Under a survey boat's hatch lid, two thin aluminium sheets must be held apart to make a stiff box. Design the piece between them. Coordinates: x from the bow, y from the centreline.

- The upper sheet is 2 mm thick and spans x 333 to 765, y ±83. The lower one, 1.5 mm, follows your outline. Both are bonded on with epoxy.
- A receiver pole stands at (612, 0). A knock gives it a sideways moment of about 28 N m. An aluminium block 32 mm in diameter fills the box there and takes the screws' clamping.
- Four 12 mm bushes stand at x 450 and 550, y ±50, and need free space.
- The box dips into an opening x 332 to 766, y ±83, whose corners are filled at x below 367 and above 727, beyond y ±63.
- Damp air; low mass matters.

Stiffness comes from keeping the sheets apart, so the core can be mostly air. It is laser-cut from 12 mm marine plywood, which bonds well with epoxy. Only its edges are varnished against damp: both faces stay bare, as epoxy on varnish holds no better than the varnish does.

With 12 mm between them the sheets' middles are 13.75 mm apart. If half of the 28 N m goes to each side of the pole, the sheets carry 14 ÷ 0.01375 = about 1 kN.

The outline, 352 × 154 mm, clears the filled corners by 4 mm and the opening's sides by 6 mm. A rim 14 mm wide runs all round, and a pad 64 mm wide crosses the box under the pole, with a 32.5 mm hole for the block. Two windows save roughly 250 g, and the larger one leaves the bushes free.

The model, in CadQuery:

```python
"""Lid core."""

import cadquery as cq

LID_CORE = (371, 723, 77)
LID_CORE_T = 12
LID_CORE_R = 10
LID_FRAME_W = 14
POLE_PAD_L = 64
POLE_X = 612
FOOT_BOSS_D = 32


def oblong(fore, aft, half, r, thickness):
    return (
        cq.Workplane("XY", origin=(fore, 0, 0))
        .box(aft - fore, 2 * half, thickness, centered=(False, True, False))
        .edges("|Z")
        .fillet(r)
    )


def lid_layer(plan, thickness, holes, windows=()):
    """One flat layer of the box, from z = 0 up: its outline, less windows and round holes"""
    layer = oblong(*plan, LID_CORE_R, thickness)
    for window in windows:
        layer = layer.cut(oblong(*window, LID_CORE_R, thickness))
    for at, d in holes:
        layer = layer.cut(cq.Workplane("XY").moveTo(*at).circle(d / 2).extrude(thickness))
    return layer


fore, aft, half = LID_CORE[0] + LID_FRAME_W, LID_CORE[1] - LID_FRAME_W, LID_CORE[2] - LID_FRAME_W

result = lid_layer(
    LID_CORE,
    LID_CORE_T,
    [((POLE_X, 0), FOOT_BOSS_D + 0.5)],
    [(fore, POLE_X - POLE_PAD_L / 2, half), (POLE_X + POLE_PAD_L / 2, aft, half)],
)
```
